A carriage is pulled by a closed toothed belt, and this part joins the two; 600 a year are needed. Take as datum the point midway between its two M4 fixing screws, 32 mm apart along the belt, on its top face. The belt (3 mm pitch, 15 mm wide, teeth 1.15 mm deep and 1.8 mm wide at the root) runs with its middle 9 mm below that face, its teeth pointing at the screws and its land 9.17 mm to the side. A bent keeper of 1.5 mm sheet lies on the top face, squeezes the belt from behind with a wall whose inner face is 10.05 mm from the screws, and hooks over the far side 5 mm from the screws, with a 1.5 mm inside bend at each side. The pull is up to 100 N either way, and anything longer than 50 mm would strike the idler at the end of travel.

Friction alone could let the belt creep and lose position, so the belt's teeth lock into the block. Fifteen grooves at 3 mm pitch span 44 mm and fit a 46 mm block, inside the 50 mm limit. Each tooth then carries 100 / 15 = 6.7 N.

The grooves are 2 mm wide and 1.3 mm deep, so the tooth enters freely and the land rests on the face. The keeper's squeeze then takes out the play.

I mill it from 6061 bar and anodise it. The grooves are straight and run right through, so one small cutter makes them all in one clamping.

The block is 17.5 mm high, which covers the 15 mm belt with 0.7 mm or more to spare at each edge. It also leaves depth for two blind M4 threads of 10 mm. A 1.5 mm step along the rear top edge clears the keeper's inside bend there. A sharp front top edge would reach 0.62 mm into the other bend, where the sheet hangs 0.13 mm below the top face, and the keeper couldn't lie flat. So that edge has a chamfer of 0.8 mm at 45°; it ends 0.7 mm above the belt.

CAD program (FreeCAD, mm):

```python
"""Belt block. x runs along the belt, and the grooves are in the +y face; the brief's datum lies at (0, 0, 29.5)."""

import math
import FreeCAD as App
import Part
from FreeCAD import Vector

PITCH = {2: 0.4, 3: 0.5, 4: 0.7, 5: 0.8, 6: 1, 8: 1.25}
HTD_3M = dict(pitch=3, land=0.38, tooth=1.15, back=0.8, root=1.8, tip=1.0, width=15, flange=1.2, hub=7.5, play=1.3)
SHEET = 1.5


def both(v, about=0):
    return about - v, about + v


def grid(us, vs):
    return [(u, v) for u in us for v in vs]


def row(pitch, count, about=0):
    return [about + pitch * (k - (count - 1) / 2) for k in range(count)]


DRIVE_TEETH = 20  # the belts are set to 35 N a span
DRIVE_R = DRIVE_TEETH * HTD_3M["pitch"] / (2 * math.pi)
CARRIAGE_H = 31
CLAMP_L = 46
CLAMP_BACK = -5
CLAMP_ZS = (12, CARRIAGE_H - SHEET)
CLAMP_FACE = DRIVE_R - HTD_3M["land"]
CLAMP_MOUNT, CLAMP_GROOVES, GROOVE_W, GROOVE_DEEP = 16, row(HTD_3M["pitch"], 15), 2, 1.3


def top(z, spots):
    return [Vector(x, y, z) for x, y in spots]


def block(x0, x1, y0, y1, z0, z1):
    return Part.makeBox(x1 - x0, y1 - y0, z1 - z0, Vector(x0, y0, z0))


def turned(*profile):
    """A solid of revolution about z from (diameter, z) points."""
    points = [Vector(d / 2, 0, z) for d, z in profile]
    face = Part.Face(Part.makePolygon(points + points[:1]))
    return face.revolve(Vector(0, 0, 0), Vector(0, 0, 1), 360)


def sink(shape, places, *profile):
    """Holes of this (diameter, depth) profile."""
    tool = turned((0, 0), *[(d, -depth) for d, depth in profile])
    return shape.cut([tool.translated(p) for p in places])


def tap(shape, places, m, depth):
    """A blind thread, drilled two pitches deeper."""
    core, end = m - PITCH[m], depth + 2 * PITCH[m]
    return sink(shape, places, (m, 0), (m, depth), (core, depth), (core, end), (0, end + 0.18 * core))


clamp = block(*both(CLAMP_L / 2), CLAMP_BACK, CLAMP_FACE, *CLAMP_ZS)
front_top = [
    e for e in clamp.Edges
    if abs(e.CenterOfMass.y - CLAMP_FACE) < 1e-4 and abs(e.CenterOfMass.z - CLAMP_ZS[1]) < 1e-4
]
clamp = clamp.makeChamfer(0.8, front_top)  # clears the keeper's front bend, and ends above the belt
clamp = clamp.cut([  # the belt's teeth lie in these
    block(*both(GROOVE_W / 2, x), CLAMP_FACE - GROOVE_DEEP, CLAMP_FACE, *CLAMP_ZS)
    for x in CLAMP_GROOVES
])
clamp = clamp.cut(block(*both(CLAMP_L / 2), CLAMP_BACK, CLAMP_BACK + SHEET, CLAMP_ZS[1] - SHEET, CLAMP_ZS[1]))  # clears the keeper's bend
clamp = tap(clamp, top(CLAMP_ZS[1], grid(both(CLAMP_MOUNT), [0])), 4, 10)

result = clamp
Part.show(result)
```
